An aluminium output flange carries a crossed roller bearing on its rim and six planet gears below. Between the flange and the planets' cage we need one part with two jobs: it clamps the bearing's inner ring, and it gives the planets a hard face to run against.

Datum: the flange's lower face, z = 0, and the axis.
- The ring is clamped through a shim, 60.1 inside and 64 outside, whose lower face stands 0.02 below z = 0 until the clamp seats.
- Planet pins: 6 mm, on 24 radius, every 60° from 0°. Each planet has a shim washer 12 across.
- Six M3 screws on 27 radius, midway between the pins, pull the cage's posts up against this part.
- A sun gear's hub, 21.4 across, turns in the middle.
- A fixed ring gear, 62.7 inside, ends at z = −1.8; the part turns over it.

Greased, 35 rpm at most. Make 1,000 a year.

The planets' washers would wear into aluminium, and the clamp has to reach the bearing ring in the spaces between the posts without sagging. Hard spring steel does both as a flat sheet, laser-cut and tumbled. It needs no machining.

I take 1.5 thick, which leaves 0.3 to the ring gear. The outside is 63.6, so a strip 1.75 wide bears on the shim all round, and the edge stays inside the shim's 64.

The bore is 37. It clears the hub amply and leaves 2.25 of metal inside the pin holes. Each washer overhangs the bore's edge by 0.5, which does no harm to a flat hard washer.

The holes only let things through: 6.5 for the pins and 3.4 for the screws. The pins are located in the flange and the cage, so this plate must not fight them.

The part in CadQuery (millimetres):

```python
"""Race plate. Hard spring steel: it clamps the crossed roller bearing's inner ring, and takes the planets' shims.

Here z = 0 is the plate's own lower face, which lies at z = -1.5 from the flange's lower face."""

import cadquery as cq

CLEARANCE = {2: 2.4, 2.5: 2.9, 3: 3.4}
OUT_M = 0.8
OUT_SUN = 40
OUT_PLANET = 20
OUT_ORBIT = OUT_M * (OUT_SUN + OUT_PLANET) / 2
PLANETS_3 = 6
RACE_PLATE_D, RACE_PLATE_BORE, RACE_PLATE_T, RACE_PIN_HOLE = 63.6, 37, 1.5, 6.5
CAGE_SCREW_R = 27
CAGE_SCREW = 3
CAGE_SCREWS = [30 + 360 / PLANETS_3 * k for k in range(PLANETS_3)]

result = (
    cq.Workplane("XY")
    .circle(RACE_PLATE_D / 2)
    .circle(RACE_PLATE_BORE / 2)
    .polarArray(OUT_ORBIT, 0, 360, PLANETS_3)
    .circle(RACE_PIN_HOLE / 2)
    .polarArray(CAGE_SCREW_R, CAGE_SCREWS[0], 360, PLANETS_3)
    .circle(CLEARANCE[CAGE_SCREW] / 2)
    .extrude(RACE_PLATE_T)
)
```
